An eye is needed on a machine's turning platform. A fitter hooks a strap into it to hold the platform while the turning drive is out.

- It sits on the top edge of an upright steel post, 20 mm thick and 140 mm wide, and reaches inward from it.
- The drive is lifted out straight up beside the post. Its round flange, 250 mm across, is centred 300 mm from the post's inner face and must pass.
- The hook is up to 40 mm thick.
- Pull: 1.5 kN in any direction. This is a 300 N push at the tip of a 3.7 m boom, held at 0.73 m from the turning axis.
- Indoors, among weld spatter. 20 a year.

A flat plate with one hole is enough, cut from 20 mm S235 and welded flat on the post's edge over its full 140 mm width.

The drive's flange comes within 300 - 125 = 175 mm of the post. The eye reaches 140 mm inward, which leaves 35 mm for lifting the drive past it.

The hole is 50 mm, for a 40 mm hook, and sits 70 mm from the post's inner face. At least 45 mm of steel remains round its outer side. An upward pull is the worst case: 1.5 kN x 70 mm on a section 140 x 20 mm gives 11 MPa, so no rib is needed under the eye. The two free corners are rounded to 60 mm, because people work beside it.

The model, in CadQuery:

```python
"""Index eye. The origin is on the platform's turning axis, at floor level; the post's inner face is at x = 300 and its top edge at z = 920, and the eye reaches inward toward -x."""

import cadquery as cq

INDEX_X = 300
INDEX_Y = 690
INDEX_TOP = 940

result = (
    cq.Workplane("XY", origin=(INDEX_X - 60, INDEX_Y, INDEX_TOP - 20))
    .rect(160, 140)
    .extrude(20)
    .edges("|Z and <X")
    .fillet(60)
    .cut(
        cq.Workplane("XY", origin=(INDEX_X - 70, INDEX_Y, INDEX_TOP - 20))
        .circle(50 / 2)
        .extrude(20)
    )
)
```
